Design the lower half of a split clamp that holds a 25 mm thin-walled tube to a flat plate on a drone's frame, the plate's face lying 15 mm below the tube's axis. It is fixed first, by two M3 screws that come 6.1 mm up out of the plate, 16.5 mm to either side of the axis; the tube is then laid in from above, and the upper half's two M3 screws come down on the same two lines to 7.5 mm below the axis. In a hard landing a clamp takes up to 1,560 N across the tube, shared by both halves, and 235 N along it; 4,320 are needed a year, for outdoor use.

The tube must drop in from above and then be gripped, so this half is an open saddle. It is milled as one profile from 6061 flat bar, faced to 7 mm and anodised.

The seat is 25 mm across, the tube's own size. The half stops 0.5 mm short of the axis, so that with an equal upper half a 1 mm gap remains and the screws squeeze the tube, not each other's faces. Small chamfers on the seat's edges lead the tube in.

Both pairs of screws share two M3 threads tapped right through. The plate's screws end 8.9 mm below the axis and the upper ones 7.5 mm below it, so their tips stay 1.4 mm apart.

A width of 40 mm leaves 2 mm outside each thread, and the 7 mm thickness leaves 2 mm on either side. If each screw pulls with about 1.5 kN, friction at 0.15 on both halves resists some 900 N along the tube, against 235 N.

The part in FreeCAD (millimetres):

```python
"""Tube clamp. The half that is screwed to the plate first. The tube lies along x, in its open seat; the same threads take the upper half's screws. Drawn upside down: the origin is on the tube's axis, and the face that meets the plate is at z = +15."""

import math

import FreeCAD as App
import Part
from FreeCAD import Vector

TUBE_D = 25
CLAMP_W, CLAMP_H, CLAMP_T, CLAMP_GAP, CLAMP_SCREWS = 40, 15, 7, 1, 33  # its height is from the bore's axis


def bore(d, depth, top):
    """A hole down from the point top."""
    return Part.makeCylinder(d / 2, depth, top, Vector(0, 0, -1))


CLAMP_Y = (CLAMP_SCREWS / 2, -CLAMP_SCREWS / 2)


def clamp_half_outline():
    x = -CLAMP_T / 2
    r = TUBE_D / 2
    w = CLAMP_W / 2
    low = CLAMP_GAP / 2
    corner = 1
    lead = 0.5  # leads the tube in
    seat_y = math.sqrt(r**2 - low**2)
    angle = math.asin(low / r) + lead / r
    side = [
        (r * math.cos(angle), r * math.sin(angle)),
        (seat_y + lead, low),
        (w, low),
        (w, CLAMP_H - corner),
        (w - corner, CLAMP_H),
    ]
    points = [Vector(x, y, z) for y, z in side]
    points += [Vector(x, -y, z) for y, z in reversed(side)]
    seat = Part.Arc(points[-1], Vector(x, 0, r), points[0]).toShape()
    return Part.Face(Part.Wire(Part.makePolygon(points).Edges + [seat]))


half = clamp_half_outline().extrude(Vector(CLAMP_T, 0, 0))
for y in CLAMP_Y:
    half = half.cut(bore(3, CLAMP_H, Vector(0, y, CLAMP_H)))

result = half
Part.show(result)
```
